- Sets the opening pressure of a small spring-loaded gas valve: the fitter adds or removes shims under the spring until it opens at 15 bar difference.
- Wanted: steps finer than 1 bar.
- Valve seat: 6.8 mm effective diameter.
- Spring: stainless wire of 1.2 mm, 6.8 mm outside, about 8 N/mm; 55 N when shut, with 3 mm more travel when open.
- Pocket for shims and spring: 7 mm bore with a flat floor, the datum.
- Helium with traces of oil; loose grit or burrs would reach the seat.
- Normally two in a valve, so about 300 a year.

Thickness is the one size that matters. The seat's area is π/4 × 6.8² = 36 mm², so 1 bar is 3.6 N, or 0.45 mm of this spring. A 0.3 mm shim adds 2.4 N, about 0.7 bar, which is fine enough. Two of them give the fitter a step to either side.

Cutting from 0.3 mm sheet means the mill that rolled it holds the thickness, and the laser only cuts two circles. Stainless 304 matches the spring and needs no coating that could flake. Tumbling removes the burrs, which would otherwise tilt the stack or travel to the seat.

The outside is 6.7 mm: it drops into the 7 mm pocket with 0.15 mm a side, yet lies under nearly the whole 1.2 mm wire. The hole is 3 mm, well inside the spring's 4.4 mm. At full lift the load is 55 + 3 × 8 = 79 N, which simply presses the shim flat on the floor.

The part in CadQuery (millimetres):

```python
"""Bypass shim."""

import cadquery as cq

STOUT_POCKET = 7
STOUT_HOLLOW = 3
SHIM_T = 0.3

od = STOUT_POCKET - 0.3
inside = STOUT_HOLLOW

result = cq.Workplane("XY").circle(od / 2).circle(inside / 2).extrude(SHIM_T)
```
